- The sliding rod of an electric actuator, 300 a year; it carries 2,066 N at peak in push and pull, and 2.0 N m of torque.
- Datum: its rear end face, clamped towards a ball nut. The nut's nose, M26 x 1.5 and 12 mm long, enters there through a 1.5 mm flange.
- It slides in a 32 mm bronze bore and a 32 mm wiper.
- A 16 mm screw runs up inside it, reaching 153 mm at most. A plastic ring on the screw's tip, 19.7 mm across and 8 mm long, needs a bore to run in; at full stroke it lies from 18 to 26 mm.
- A clamp with a 32 mm bore grips it from 151 to 167 mm.
- In front, a threaded plug, M26 x 1.5 and 22 mm long, holds a rod end. Its pivot is at 230 mm; its M16 thread starts 25.5 mm behind the pivot and takes an 8 mm jam nut.
- Paper dust settles on the rod.

The screw has to disappear inside the rod, so I start from drawn C45 tube. It is turned, centreless ground and hard chromed, so that dust under the wiper doesn't score it. It is ground to 31.92 mm, and 20 µm of chrome brings it to 32 f7.

The 20 mm bore gives the tip ring 0.15 mm of radial play. It begins 16 mm from the rear face, so the whole ring is still inside at full stroke.

Both ends have M26 x 1.5 threads with a relief. The section is thinnest at the reliefs: 31.92 mm outside and 26.4 mm inside leave 253 mm², or 8 MPa at 2,066 N.

The length of 196 mm follows from the rod end: 230 - 25.5 - 8 = 196.5 mm is the most that still lets the jam nut seat on full thread.

The part in CadQuery (millimetres):

```python
"""Push rod."""

import cadquery as cq

STROKE, DRAWN_OUT, OVERTRAVEL = 120, 15, 4
EDGE = 0.5
SLIP = 0.04
RELIEF = 3
NOSE_D = 26
NOSE_L = 12
BUFFER = (33, 39, 6)  # 90 Shore A
BLOCK_Y = 185
GLAND_L = 14
ROD_D, ROD_END_Y = 32, 252
ROD_BORE, PLUG_L = 20, 22
ROD_Y = BLOCK_Y - GLAND_L - BUFFER[2] - OVERTRAVEL - STROKE + DRAWN_OUT
ROD_L = ROD_END_Y - ROD_Y


def threaded_mouth(d, depth):
    """The room of a fine thread with its relief, down to a shoulder."""
    return (
        cq.Workplane("XY")
        .circle(d / 2)
        .extrude(depth - RELIEF)
        .faces(">Z")
        .workplane()
        .circle((d + 0.4) / 2)
        .extrude(RELIEF)
    )


def from_far_end(mouth, length):
    return mouth.mirror("XY").translate((0, 0, length))


result = (
    cq.Workplane("XY")
    .circle(ROD_D / 2 - SLIP)  # 32 f7 once it is chromed
    .circle(ROD_BORE / 2)
    .extrude(ROD_L)
    .cut(threaded_mouth(NOSE_D, NOSE_L + RELIEF + 1))
    .cut(from_far_end(threaded_mouth(NOSE_D, PLUG_L), ROD_L))
    # both ends of the bore, at the shoulders
    .edges(cq.selectors.RadiusNthSelector(0))
    .chamfer(EDGE)
    # the outside edges
    .faces("<Z")
    .edges(cq.selectors.RadiusNthSelector(-1))
    .chamfer(EDGE)
    .faces(">Z")
    .edges(cq.selectors.RadiusNthSelector(-1))
    .chamfer(1)
)
```
